The drone lands on four small free-running wheels, on paving, gravel and short grass. Please design the tyre.

It is bonded to a plastic hub with a rim 25 mm across and 20 mm wide. Measured from the middle of that rim, the leg's side is 12.2 mm away and must not be rubbed. The axle has to stand at least 40 mm above the ground, or the camera below the craft may touch. A hard landing puts 36 N on each wheel, with 18 N sideways if the craft drifts.

Every gram costs flying time, and there is no other springing in the wheel. 2,000 a year.

Low mass and some give point to foam, moulded to shape between two side plates and inside a split ring.

The tyre is 84 mm across, which puts the axle 42 mm up. It is as wide as the rim, 20 mm, so the whole rim is bonded and 2.2 mm stays free beside the leg. A drifting landing tips the tyre on its hub with 18 x 42 = 756 N mm, and the full width of bond resists that best.

From the 25 mm bore to the tread there are 29.5 mm of foam to squash on landing. The tread is slightly crowned, 0.5 mm lower at its edges, and the shoulders are rounded to 5 mm so that a drifting wheel doesn't catch on an edge. Three fine grooves, 0.8 mm wide and 0.5 mm deep, run round the tread. They would lock the tyre in a plain ring, which is why the ring is split.

CAD program (OpenSCAD, mm):

```openscad
// Tyre.

$fn = 192;

WHEEL_D = 84;
WHEEL_W = 20;
HUB_D = 25;
TYRE_SHOULDER = 5;
TREAD_PITCH = 3.6;
TREAD_GROOVE = [0.8, 0.5];  // width, depth

module blank() {
    polygon([
        [HUB_D / 2, -WHEEL_W / 2],
        [WHEEL_D / 2 - 0.5, -WHEEL_W / 2],
        [WHEEL_D / 2, 0],
        [WHEEL_D / 2 - 0.5, WHEEL_W / 2],
        [HUB_D / 2, WHEEL_W / 2]
    ]);
}

module section() {
    difference() {
        union() {
            // rounded shoulders
            offset(r = TYRE_SHOULDER) offset(delta = -TYRE_SHOULDER) blank();
            // square corners at the hub
            translate([HUB_D / 2, -WHEEL_W / 2])
                square([2 * TYRE_SHOULDER, WHEEL_W]);
        }
        // tread grooves
        for (k = [-1, 0, 1])
            translate([WHEEL_D / 2 - 0.2 * abs(k), k * TREAD_PITCH])
                scale([TREAD_GROOVE[1], TREAD_GROOVE[0] / 2])
                    circle(r = 1);
    }
}

rotate_extrude() section();
```
